A robot arm carries wafer pods on an aluminium fork, and the outer flanks of its two tines can brush against shelf edges and load ports. Six of these parts guard them, three to a tine, at 174, 238 and 308 mm from the tool face: 1,200 a year. Seen from a tine's outer top edge, the top face runs 11 mm inward and, at the two outer places, then drops into the recess for the pod's flange, which must stay free. The flank is 27 mm high. Knocks are light, up to about 50 N. It is a cleanroom, so the part may neither mark what it touches nor shed particles.

Acetal slides well, wears little and is softer than painted steel. The pad is an L: a 3 mm lip hangs 15 mm down the flank and takes the knocks, while a 5 mm thick leg on the top face holds the screw. That way no metal lies on the side that touches things.

The leg is 11 mm wide and ends at the recess. One M3 screw through a 3.4 mm hole holds the pad, and the lip keeps it from turning. The screw's head stands proud of the leg, so the pad guards the side and not the top.

I cut the L by laser from 12 mm sheet and drill the hole across it, which needs no mould. The outer edges that run along the tine are rounded by 1 to 2 mm so that they do not catch. The lip's two upright outer edges, at its ends, stand 3 mm proud of the flank and meet a shelf edge first when the fork moves in or out. Left square, they would catch and shed particles, so both are rounded by 2 mm with a cutter after the laser.

CAD program (OpenSCAD, mm):

```openscad
// Fork pad. It lies on a tine's top face, and its lip on the flank.
// The origin is on that face at the screw's axis, 5.5 mm in from the outer top edge; x points outward and z up.

$fn = 96;

PAD_W = 11;
PAD_L = 12;
PAD_T = 5;
PAD_LIP = [3, 15];  // thickness, drop
CLEAR = 3.4;        // M3
TOP_R = 1;
LIP_R = 2;
eps = 0.01;

w = PAD_W / 2;
lip = PAD_LIP[0];
drop = PAD_LIP[1];

// A quarter circle, counterclockwise from angle a.
function arc(x, y, r, a) =
    let (n = $fn / 4)
    [for (i = [0:n]) [x + r * cos(a + 90 * i / n), y + r * sin(a + 90 * i / n)]];

// The section in x and z.
module side() {
    polygon(concat(
        [[-w, 0], [w, 0], [w, -drop]],
        arc(w + lip - LIP_R, -drop + LIP_R, LIP_R, 270),
        arc(w + lip - LIP_R, PAD_T - LIP_R, LIP_R, 0),
        arc(-w + TOP_R, PAD_T - TOP_R, TOP_R, 90)
    ));
}

// The outline in x and y.
module plan() {
    polygon(concat(
        [[-w - eps, -PAD_L / 2]],
        arc(w + lip - LIP_R, -PAD_L / 2 + LIP_R, LIP_R, 270),
        arc(w + lip - LIP_R, PAD_L / 2 - LIP_R, LIP_R, 0),
        [[-w - eps, PAD_L / 2]]
    ));
}

difference() {
    // all round the lip's outer face, so that no edge catches
    intersection() {
        rotate([90, 0, 0])
            linear_extrude(PAD_L + 2 * eps, center = true)
                side();
        translate([0, 0, -drop - eps])
            linear_extrude(drop + PAD_T + 2 * eps)
                plan();
    }
    translate([0, 0, -eps])
        cylinder(d = CLEAR, h = PAD_T + 2 * eps);
}
```
